Two arms reach forward from a lifting carriage and carry a harvester's cabin, which rolls sideways on rails. Take the front edge of the carriage's side plate as datum; the plate lies against the arm's outer face and runs back from there by more than 600 mm. A stub rail 200 mm high meets the arm's outer face from 143 to 223 mm ahead, and a cross rail of the same height meets its front end at 1,717 mm. Both rails share the arm's centre height, and the cabin's floor passes 118 mm above that line. The arms' centres are 704 mm apart. The cabin weighs 53 kN, its middle lies 1,530 mm ahead of the datum, and it shifts 300 mm to either side. The arms work outdoors in mud; 12 are needed a year.

With the cabin fully shifted, one arm takes 53 × (352 + 300) / 704 = 49 kN. At the side plate's front edge that gives 49 × 1.53 = 75 kN m.

I choose a box section of S355, 120 × 200 × 16. Its section modulus is about 413 cm³ with the rounded corners, so the stress is about 180 MPa, half the yield strength. The closed section also resists the twist that the stub rail puts in from one side, which an open beam would do poorly.

The depth of 200 equals the rails' height, so the cross rail can be welded to the arm's end over its full height, and the top stays 18 under the cabin's floor. A stub rail that is cut square can't be: the arm's corners have a radius of 24, which leaves 152 of flat side face, and the rail's top and bottom edges stand up to 24 off it. Before welding, the stub rail's end must be cut to follow these corners, with its top and bottom edges reaching 24 further in. The model shows only the arm, so it doesn't have this cut yet.

The arm's box section is 2,177 long: 1,717 to the cross rail, and 460 behind the datum as a lap for the welds to the side plate. For 12 a year it is sawn square from stock, with no holes, and painted after welding. The cross rail closes the front end, but with an open rear end mud and water would collect inside on bare steel. So a cap of 110 × 190 × 6, its corners rounded to 19, closes the rear and brings the arm to 2,183. It stays 5 inside the section's outline, which leaves a ledge for a weld all round. It is welded on before the arm meets the side plate, which runs on behind the arm and would leave only those 5 for the seam.

CAD program (FreeCAD, mm):

```python
"""Fork arm. It runs forward along z, with y up; z = 0 is the box section's rear end, 460 behind the side plate's front edge.
A cap closes that end.
FORK_X0 and SHIFT_RAIL_XS count forward from the cabin's rear wall, which lies 120 behind that edge."""

import FreeCAD as App
import Part
from FreeCAD import Vector

FORK = (120, 200, 16)  # a box section: w, h, wall
CAP_T, CAP_LEDGE = 6, 5  # the rear cap, and the ledge round it for its weld
FORK_X0 = -340
SHIFT_RAIL_XS = (343, 1837)


def rounded_bar(w, h, radius, z, length):
    """A bar along z from height z, centred on the axis, with its four long edges rounded."""
    bar = Part.makeBox(w, h, length, Vector(-w / 2, -h / 2, z))
    long_edges = [e for e in bar.Edges if e.BoundBox.XLength < 0.01 and e.BoundBox.YLength < 0.01]
    return bar.makeFillet(radius, long_edges)


w, h, wall = FORK
length = SHIFT_RAIL_XS[1] - FORK_X0

outside = rounded_bar(w, h, 1.5 * wall, 0, length)
inside = rounded_bar(w - 2 * wall, h - 2 * wall, 0.5 * wall, -1, length + 2)
piece = outside.cut(inside)

# the cap, welded on all round, keeps mud and water out
cap = rounded_bar(w - 2 * CAP_LEDGE, h - 2 * CAP_LEDGE, 1.5 * wall - CAP_LEDGE, -CAP_T, CAP_T)

result = piece.fuse(cap).removeSplitter()
Part.show(result)
```
